Please design a holder for the smoke hose under the arm. The hose is corrugated, 24 mm outside, and gets replaced when tar builds up, so it should push in and pull out by hand with no tools. Its ribs are 4 mm apart and 1.2 mm high, and the gaps between them narrow from 2 mm at the top to 0.8 mm at the bottom. It also mustn't slide along when the arm moves.

Everything hangs from a steel bar, 20 mm wide. Along it, measured from its first pivot, the hose is straight from 60 mm on, and a cable cover starts at 93. The hose's axis is 20.2 mm below the bar's underside, on the centreline. A 3.5 mm cable passes between them, centred 5.2 mm below the bar and 6 mm to one side. There is one M3 thread in the bar, at 85 mm and 2 mm to the other side. We make 200 units a year, one holder in each.

Two open jaws hold the hose from above. Their bore is 23.6 mm, so they squeeze the 24 mm hose slightly. That alone wouldn't keep it from sliding along: a smooth bore only rubs on the tops of the ribs, and a squeeze of 0.2 mm a side can be lost in the variation of print and hose. So each jaw has a ridge round its bore at 68 mm, 0.8 mm high, that drops between two ribs. It is 0.6 mm wide at its tip and 1.4 mm at its foot, where the gap between the ribs is 1 mm and 1.8 mm, which leaves 0.2 mm on each side. If a rib lands on the ridge when the hose is pushed in, shift the hose along by up to 2 mm until it drops in. The mouth below narrows to 20 mm, which lets the hose snap in and keeps it there, and it flares outward to lead the hose in.

Between the roof and the hose is a window 5.2 mm high, through which the 3.5 mm cable passes freely.

The jaws are 13 mm long, from 61.5 to 74.5 mm. A 3 mm tab runs on to 91 mm with a 3.4 mm hole for the single screw, 2 mm short of the cable cover.

At 200 a year and this size, I print it in solid ABS. It is printed with the jaws' profile flat on the bed, so that each layer follows the curve. The jaws then bend along the layers, not across them, where a print splits. The ridges overhang by only 0.8 mm, on a slope, and need no support.

The part in CadQuery (millimetres):

```python
"""Hose clip. Two jaws that the hose is pushed into from below and a window for the cable, with a tab that is screwed under the steel bar.
x runs along the bar from its first pivot; z = 0 is at the pivot's axis, 9 above the bar's underside."""

import cadquery as cq

CLEARANCE = {3: 3.4, 4: 4.5, 5: 5.5, 6: 6.6, 8: 8.4}
HOSE_D = 24
BAR_WEB = 9
CLIP_X = 68
CLIP_FIXING = (85, 2)
CLIP_W, CLIP_JAW, CLIP_TAB, CLIP_MOUTH = 13, 1.6, 3, 20
HOSE_DROP = 29.2
RIDGE_H, RIDGE_TIP, RIDGE_ROOT = 0.8, 0.6, 1.6  # the root is sunk 0.2 into the jaw

r, top, start, end = HOSE_D / 2 - 0.2, -BAR_WEB - CLIP_TAB, CLIP_X - CLIP_W / 2, CLIP_FIXING[0] + 6
out = r + CLIP_JAW
ridge_root, ridge_tip = HOSE_D / 2, r - RIDGE_H

# a ring that fits between two ribs, cut away at the window and the mouth
ridges = (
    cq.Workplane("XZ", origin=(CLIP_X, 0, -HOSE_DROP))
    .polyline([(-RIDGE_ROOT / 2, ridge_root), (-RIDGE_TIP / 2, ridge_tip), (RIDGE_TIP / 2, ridge_tip), (RIDGE_ROOT / 2, ridge_root)])
    .close()
    .revolve(360, (0, 0), (1, 0))
    .cut(cq.Workplane("XY", origin=(CLIP_X, 0, -HOSE_DROP)).box(CLIP_W, CLIP_MOUTH + 1, 2 * out))
)

# y and z from the hose's axis
section = cq.Workplane("YZ", origin=(start, 0, -HOSE_DROP))
window_h = HOSE_DROP + top

body = (
    section.moveTo(-out, 0)
    .threePointArc((0, -out), (out, 0))
    .lineTo(out, HOSE_DROP - BAR_WEB)
    .lineTo(-out, HOSE_DROP - BAR_WEB)
    .close()
    .extrude(CLIP_W)
    .edges("|X and >Z")
    .fillet(2.5)
)
window = (
    section.center(0, window_h / 2)
    .rect(2 * (r - 1.5), window_h)
    .extrude(CLIP_W)
    .edges("|X and >Z")
    .fillet(1)
)
bore = section.circle(r).extrude(CLIP_W)
mouth = (
    section.polyline([
        (CLIP_MOUTH / 2, 0), (-CLIP_MOUTH / 2, 0), (-CLIP_MOUTH / 2, -7),
        (-out, -out - 1), (out, -out - 1), (CLIP_MOUTH / 2, -7),
    ])
    .close()
    .extrude(CLIP_W)
)

tab = (
    cq.Workplane("XY", origin=(start + CLIP_W, -4, top))
    .box(end - start - CLIP_W, 13, CLIP_TAB, centered=False)
    .edges("|Z and >X")
    .fillet(3)
)
screw_hole = cq.Workplane("XY", origin=(*CLIP_FIXING, top)).circle(CLEARANCE[3] / 2).extrude(CLIP_TAB)

result = body.cut(window).cut(bore).cut(mouth).union(ridges).union(tab).cut(screw_hole)
```
